- Closes the top, upper sides and rear end of a slide-in power supply's case. 100,000 a year.
- Datum, mm: x back from the front face, y left of centre, z up from the underside.
- Case walls: 1 thick, outer faces at y = ±38. Top edge at z = 40.4 back to x = 63.6, falling to 38.3 at x = 67.7, then at 30.3 to x = 338.
- Hold-down noses inside both walls: y = ±35.9 to ±36.9, underside z = 31.7, at x = 154.5–163.5 and 238–247, with 25 free behind each.
- M3 threads at (5, 10) and (50, 33.2), seats at z = 39.4.
- A fan fills x = 1–57, y = −35.3 to 4.7, up to z = 40.2.
- 8 l/s of air enters at the rear, above a board whose top is at z = 5.6.
- The bay is 76.6 wide and 41 high.

The walls and noses call for a lid that drops on and slides home, so that two screws are enough. I stamp it from 1.0 galvanised steel in a progressive die, which at 100,000 a year pays for itself and leaves nothing to plate.

The top follows the walls' step. It is 73.6 wide between the front walls; behind x = 67.8 its flanges fold down and meet the wall edge at z = 30.3. Four hooks, 15.5 long, fold inward from the flanges. Sliding 10 forward puts 8 of each under a nose, whose corner wedges in the hook's bend and draws the flange against the wall.

A cut-out clears the fan by 0.5 at its side and 0.6 behind it. Both screw holes are countersunk, so the heads stay inside the bay's height.

The rear has 14 slots, 3 wide at 5.08 pitch, leaving webs of two thicknesses. They open about 920 mm², and the rear face stops at z = 14 so that more air enters below.

The model, in CadQuery:

```python
"""Cover."""

import cadquery as cq

length, width, height = 338, 76, 40.4
rear_height, step_from, step_to = 38.8, 63.6, 66.4
sheet, bend_r, relief, corner_r = 1, 0.8, 1, 0.5
side = width / 2
inside = side - sheet
knee = bend_r + sheet
seam, seam_from, seam_gap = 30.3, 67.7, 0.1
bay_length, bay_edge = 57.6, 5.2
lips = [(69, 154.5), (189, 238), (272, 322)]
hooks = [end + relief for _, end in lips[:2]]
hook_length = 15.5
hook_reach = 2.8
slot_count, slot_pitch, slot_width, slot_from, slot_foot, grille_foot = 14, 5.08, 3, 332.5, 16.5, 14
flat_head = 5
sunk_hole = 3.6
front_screw, side_screw = (5, 10), (50, 33.2)


def outline(corners):
    """A polygon; a corner given as (u, v, r) is rounded."""
    points = [c[:2] for c in corners]
    sketch = cq.Sketch().polygon([*points, points[0]])
    for u, v, r in (c for c in corners if len(c) == 3):
        sketch = sketch.reset().vertices(cq.selectors.NearestToPointSelector((u, v, 0))).fillet(r)
    return sketch.reset()


def section(path, t=sheet, r=bend_r):
    """The section of bent sheet, from its middle line."""
    points = [cq.Vector(*p) for p in path]
    ways = [(b - a).normalized() for a, b in zip(points, points[1:])]

    def skin(s):
        for point, a, b in zip(points, [ways[0], *ways], [*ways, ways[-1]]):
            corner = point + (a + b).cross(cq.Vector(0, 0, s)) * (t / 2 / (1 + a.dot(b)))
            u, v = corner.x, corner.y
            yield (u, v) if a == b else (u, v, r + t if a.cross(b).z * s > 0 else r)

    return outline([*skin(1), *[*skin(-1)][::-1]])


def block(corner, size):
    """A box from its lowest corner."""
    return cq.Workplane("XY", origin=corner).box(*size, centered=False)


top, wall, flat_side = rear_height - sheet / 2, side - sheet / 2, side - knee
edge, flange_from = seam, seam_from + seam_gap
hook_root = edge + knee + relief / 2

# Stepped top and rear grille
cover = (
    cq.Workplane("XZ", origin=(0, inside - 0.2, 0))
    .placeSketch(
        section(
            [
                (0, height - sheet / 2),
                (step_from, height - sheet / 2),
                (step_to, top),
                (length - sheet / 2, top),
                (length - sheet / 2, grille_foot),
            ]
        )
    )
    .extrude(2 * (inside - 0.2))
)
bay = (
    block((-1, -side, 0), (bay_length + 1, side + bay_edge, height))
    .edges(">X and >Y")
    .fillet(corner_r)
)
margin = (
    cq.Workplane("XY")
    .moveTo(flange_from - relief, side)
    .vLineTo(flat_side - relief / 2)
    .hLineTo(flange_from)
    .vLineTo(flat_side)
    .hLineTo(length)
    .vLineTo(side)
    .close()
    .extrude(height)
)
cover = cover.cut(bay).cut(margin).cut(margin.mirror("XZ"))
cover = cover.edges("|X").edges("<Z").fillet(2)

# Side flanges with their hooks
flange = (
    cq.Workplane("YZ", origin=(flange_from, 0, 0))
    .placeSketch(section([(flat_side - relief / 2, top), (wall, top), (wall, edge)]))
    .extrude(length - knee - flange_from)
    .union(block((length - knee, inside, edge), (knee, sheet, rear_height - knee - edge)))
)
for x in hooks:
    hook = (
        cq.Workplane("YZ", origin=(x, 0, 0))
        .placeSketch(
            section([(wall, hook_root), (wall, edge + sheet / 2), (side - hook_reach, edge + sheet / 2)])
        )
        .extrude(hook_length)
    )
    gap = block((x - relief, inside, edge), (hook_length + 2 * relief, sheet, hook_root - edge))
    flange = flange.cut(gap).union(hook)
cover = cover.union(flange).union(flange.mirror("XZ"))

# Air slots, running round the rear edge
top_slots = (
    cq.Workplane("XY", origin=(length, 0, rear_height - knee))
    .rarray(1, slot_pitch, 1, slot_count)
    .slot2D(2 * (length - slot_from), slot_width)
    .extrude(knee)
)
rear_slots = (
    cq.Workplane("YZ", origin=(length - sheet, 0, rear_height))
    .rarray(slot_pitch, 1, slot_count, 1)
    .slot2D(2 * (rear_height - slot_foot), slot_width, 90)
    .extrude(sheet)
)
cover = cover.cut(top_slots).cut(rear_slots)

result = (
    cover.copyWorkplane(cq.Workplane("XY", origin=(0, 0, height)))
    .pushPoints([front_screw, side_screw])
    .cskHole(sunk_hole, flat_head, 90)
)
```
